A thin steel bellows in a vacuum switch must be kept out of reach of the arc. The shield for it rides on the moving stem, between contact and bellows.

Take as datum the front face of the stem's flange, on the contact side. In front of it the stem is 13.8 mm in diameter. The flange is 30 mm across and 2.5 mm thick, with a 2 mm radius on its front edge. The bellows follows behind, 29.5 mm across, up to 28.5 mm from the datum; opening shortens that to 25.5 mm. Round everything is a fixed shield with a 36.8 mm bore, at the opposite voltage. Its free end lies 12.5 mm behind the datum, or 14.5 mm with worn contacts, and the new part must always reach past it. Keep 2 mm between them when they are centred. It is brazed on in a vacuum furnace. Make 60,000 a year.

Worn contacts set the depth. The fixed shield then ends 14.5 mm behind the flange's front face. A cup 16 mm high with a 0.4 mm floor reaches 15.6 mm, still 1.1 mm past it, and stays well short of the far end of the bellows.

The diameter divides the space between bellows and fixed shield. At 31.8 mm outside, the cup leaves 2.5 mm to the opposite voltage. With a 0.4 mm wall it is 31 mm inside, 0.75 mm clear of the folds.

The floor lies on the flange and is brazed there. Its 14 mm hole fits the stem with 0.2 mm of play. The outer corner has a 2.5 mm radius, which keeps the field low and leaves 2.1 mm inside, enough to clear the flange's rounded edge.

Stainless 304L stands the heat of the arc and the furnace at this thickness. The cup is drawn, pierced and trimmed, then tumbled to round its live rim.

CAD program (FreeCAD, mm):

```python
"""Bellows shield. z runs from the contact toward the bellows; the front face of the stem's flange, the brief's datum, is at z = CUP_T."""

import FreeCAD as App
import Part
from FreeCAD import Vector

CUP_D, CUP_H, CUP_T, CUP_R = 31.8, 16, 0.4, 2.5  # reaches past the fixed shield, even with worn contacts
STEM_NECK_D = 14


def cup_form(d, h, radius, wall=0):
    """The outside of a drawn cup with its floor on z = 0, or with wall its inside."""
    body = Part.makeCylinder(d / 2 - wall, h - wall, Vector(0, 0, wall))
    floor_edges = [e for e in body.Edges if abs(e.CenterOfMass.z - wall) < 1e-4]
    return body.makeFillet(radius - wall, floor_edges)


cup = cup_form(CUP_D, CUP_H, CUP_R)
cup = cup.cut(cup_form(CUP_D, CUP_H, CUP_R, CUP_T))
cup = cup.cut(Part.makeCylinder(STEM_NECK_D / 2, CUP_H, Vector(0, 0, -CUP_H / 2)))

result = cup
Part.show(result)
```
